The electrics bay of a metal printer is open at the bottom, between the tubes of the base frame. This part closes it against dust from the workshop floor. Datum: the opening's front left corner, seen from above.
- The opening is 550 mm wide and 1,220 mm deep. Tubes 80 mm wide surround it, with their undersides level.
- Two foot blocks, 40 mm wide and 60 mm deep, stand against the left tube, with their undersides level with the tubes'. Their middles are 20 mm from the left and 60 and 1,160 mm from the front.
- An M20 locknut, 34.6 mm across its corners, tightens against each block from below and must stay within reach.
- The cabinet's skin ends 2 mm below the tubes. Nothing may hang lower.
- It carries only itself.
- 40 machines a year, one each.

A flat sheet under the tubes closes the bay without any folds. It measures 630 x 1,300 mm and laps each surrounding tube by 40 mm, half its width, which leaves room for the weld and for errors in the frame.

The skin's lower edge allows 2 mm, and the sheet hangs from the welds at its edges. Held at both, a strip 2 mm thick across the 630 mm between them sags by about 0.45 mm under its own weight, and would hang that much lower than the skin. A strip of 1.5 mm alone sags by 0.8 mm and would still hang 0.3 mm too low. The sheet is therefore 1.5 mm thick, and a flat bar of 50 x 5 mm stands on edge along the middle of the opening, welded to the front and rear tubes and to the sheet, its underside level with the tubes'. The bar sags by about 0.15 mm under itself and its half of the sheet, and the sheet on either side of it by another 0.05 mm. The lowest point is thus 1.7 mm below the tubes, within the 2 mm.

The bar is 1,218 mm long. The 1 mm left at each end lets it in between the tubes, and the weld fills it.

The locknuts tighten on the foot blocks themselves. Two holes of 38 mm let them through with 1.7 mm to spare at their corners. The holes are narrower than the 40 mm blocks, which therefore cover them from above across their width.

Sheet and bar are S235, the one laser-cut and the other sawn. They are welded together, then to the base tubes, and powder coated with the frame.

The part in build123d (millimetres):

```python
"""Electrics floor, placed as in the machine: the opening's front left corner is at x = 610, y = 140, and the tubes' undersides are at z = 0."""

from build123d import *

X, Y, Z = Vector(1, 0, 0), Vector(0, 1, 0), Vector(0, 0, 1)
HALF_W = 1300
DEPTH = 1500
SEAM_L = -720
SEAM_R = 570
SHEET = 1.5
INSET = 60
TUBE = 80
FRAME_X = HALF_W - INSET
POST_X = (-FRAME_X + TUBE / 2, SEAM_L, SEAM_R, FRAME_X - TUBE / 2)
POST_Y = (INSET + TUBE / 2, DEPTH - INSET - TUBE / 2)
FOOT_BLOCK, FOOT_Y = (40, 60, 60), 115
BAR_T, BAR_H, BAR_GAP = 5, 50, 1  # the welds fill the gap at each end
CUT = Mode.SUBTRACT
SKETCH_PLANES = {"x": (Plane.YZ, X), "y": (Plane.XZ, Y), "z": (Plane.XY, Z)}


def across(axis, span):
    """The sketch plane where span starts; its two coordinates are the other axes in the order x, y, z."""
    plane, way = SKETCH_PLANES[axis]
    return Plane(origin=way * min(span), x_dir=plane.x_dir, z_dir=plane.z_dir)


def push(sketch, axis, span, mode):
    extrude(sketch.sketch, amount=max(span) - min(span), dir=SKETCH_PLANES[axis][1], mode=mode)


def boss(axis, span, d, at=((0, 0),), mode=Mode.ADD):
    with BuildSketch(across(axis, span)) as sketch:
        with Locations(*at):
            Circle(d / 2)
    push(sketch, axis, span, mode)


def bore(axis, span, d, at=((0, 0),)):
    boss(axis, span, d, at, CUT)


def block(x, y, z, mode=Mode.ADD):
    with Locations((min(x), min(y), min(z))):
        Box(max(x) - min(x), max(y) - min(y), max(z) - min(z), align=Align.MIN, mode=mode)


FEET = [Pos(x + s * (TUBE + FOOT_BLOCK[0]) / 2, y, 0) for x, s, inset in zip(POST_X, (-1, -1, 1, 1), (FOOT_Y, 200, 200, FOOT_Y)) for y in (inset, DEPTH - inset)]
x = POST_X[2:]

with BuildPart() as floor:  # its holes pass the feet's locknuts
    block(x, POST_Y, (-SHEET, 0))
    # a flat bar on edge keeps the middle of the sheet above the skin's lower edge
    block((sum(x) / 2 - BAR_T / 2, sum(x) / 2 + BAR_T / 2), (POST_Y[0] + TUBE / 2 + BAR_GAP, POST_Y[1] - TUBE / 2 - BAR_GAP), (0, BAR_H))
    bore("z", (-SHEET, 0), FOOT_BLOCK[0] - 2, [tuple(foot.position)[:2] for foot in FEET if x[0] < foot.position.X < x[1]])

result = floor.part
```
